On an outrunner motor that turns anticlockwise seen from above, this piece joins rotor ring, shaft and propeller. Take z = 0 at the ring's upper edge. The steel ring is 28 mm outside and 26 mm inside, and hangs below. Fourteen magnets, 4.3 mm wide, line it with their tops at z = -1.2 and must be evenly spaced. The shaft is 3.17 mm in diameter and comes from below, its upper end tapering to 2.57 mm over the last 0.8 mm; a spring washer round it pushes up at z = 1.4. Above sits a propeller with a 6.1 mm bore and a 7 mm thick hub, under an M6 nut with 8.6 mm of thread. It runs at 7,300 rpm with 0.135 N m, and 21 N tries to pull it off the shaft. Inside the ring stands the fixed stator: its core is 22 mm across and reaches up to z = -1, its windings are 20.3 mm across and reach z = 0.5. Air must pass through to cool the windings. 4,000 a year.

A propeller that wobbles shakes the whole aircraft, so its seat, its stud and the shaft's bore are one piece of turned 6061-T6. The M6 stud is right-handed: on an anticlockwise rotor the propeller's drag tightens the nut. It is 14 mm long and plain for the first 5 mm, so the thread begins inside the 7 mm hub and the nut engages for over 6 mm.

The shaft is pressed into a blind bore of 3.145 mm, 0.025 mm tight, until it meets the floor 7 mm in; the floor sets its depth without a gauge. The last 0.4 mm stays at the drill's 2.95 mm, where the shaft's lead ends. The hold against 21 N should be proved by a pull test.

A 25.96 mm spigot centres the ring with a thin glue gap. Fourteen notches of 4.6 mm in its edge space the magnets. Five milled vents leave spokes between rim and hub for the air.

The model, in build123d:

```python
"""Bell cap RH. Both hands have this shape; the M6 thread differs."""

from build123d import *

MOTOR_D = 28
MAGNETS = 14
SPIGOT_D, SPIGOT_H, CAP_RECESS_D = 25.96, 1.2, 23.6  # bonded into the ring
COMB_H, COMB_GAP = 1.5, 4.6  # teeth on the spigot space the magnets
CAP_FLOOR, CAP_RIM, CAP_CONE, CAP_H = 1.4, 2, (7, 4.6), 9.7  # heights over the ring's upper edge; the cone's 7 is a radius
CAP_VENTS, CAP_VENT = 5, (6.6, 11.5, 25)
COLLAR_D = 12
STUD_D = 6
STUD_H = 14
SHAFT_PRESS = 3.145
SHAFT_DEPTH = 7
SHAFT_DRILL, SHAFT_STEP = 2.95, 0.4  # the bore's unreamed end takes the shaft's lead


def rounded(points, radius):
    with BuildSketch() as outline:
        with BuildLine():
            Polyline(*points, close=True)
        make_face()
        if radius:
            fillet(outline.vertices(), radius)
    face = outline.sketch.face()
    return face if face.normal_at().Z > 0 else -face


def level(z):
    return Plane.XY.offset(z)


def turned(profile, mode=Mode.ADD):
    """Revolves a half section, given as radius and height, into the part being built."""
    return revolve(Plane.XZ * rounded(profile, 0), Axis.Z, mode=mode)


def sector(inner, outer, half_angle, corner=0.0):
    """A piece of a ring, about +x."""
    with BuildSketch() as piece:
        with BuildLine():
            arcs = [CenterArc((0, 0), r, -half_angle, 2 * half_angle) for r in (inner, outer)]
            for end in (0, 1):
                Line(arcs[0] @ end, arcs[1] @ end)
        make_face()
        if corner:
            fillet(piece.vertices(), corner)
    return piece.sketch


hole, floor, comb = SHAFT_PRESS / 2, CAP_FLOOR + SHAFT_DEPTH, -SPIGOT_H - COMB_H
stud, top = STUD_D / 2, CAP_H + STUD_H
with BuildPart() as cap:
    turned([(0, floor), (SHAFT_DRILL / 2, floor), (SHAFT_DRILL / 2, floor - SHAFT_STEP), (hole, floor - SHAFT_STEP),
            (hole, CAP_FLOOR), (CAP_RECESS_D / 2, CAP_FLOOR), (CAP_RECESS_D / 2, comb), (SPIGOT_D / 2 - 0.3, comb), (SPIGOT_D / 2, comb + 0.3), (SPIGOT_D / 2, 0),
            (MOTOR_D / 2, 0), (MOTOR_D / 2, CAP_RIM), CAP_CONE, (COLLAR_D / 2, CAP_CONE[1]), (COLLAR_D / 2, CAP_H), (stud, CAP_H), (stud, top - 0.7), (stud - 0.7, top), (0, top)])
    with BuildSketch(level(CAP_FLOOR)):
        with PolarLocations(0, CAP_VENTS):
            add(sector(*CAP_VENT, 1.3))
    extrude(amount=CAP_CONE[1] - CAP_FLOOR, mode=Mode.SUBTRACT)
    with BuildSketch(level(comb)):
        with PolarLocations(CAP_RECESS_D / 2, MAGNETS):
            Rectangle(4, COMB_GAP)
    extrude(amount=COMB_H, mode=Mode.SUBTRACT)

result = cap.part
```
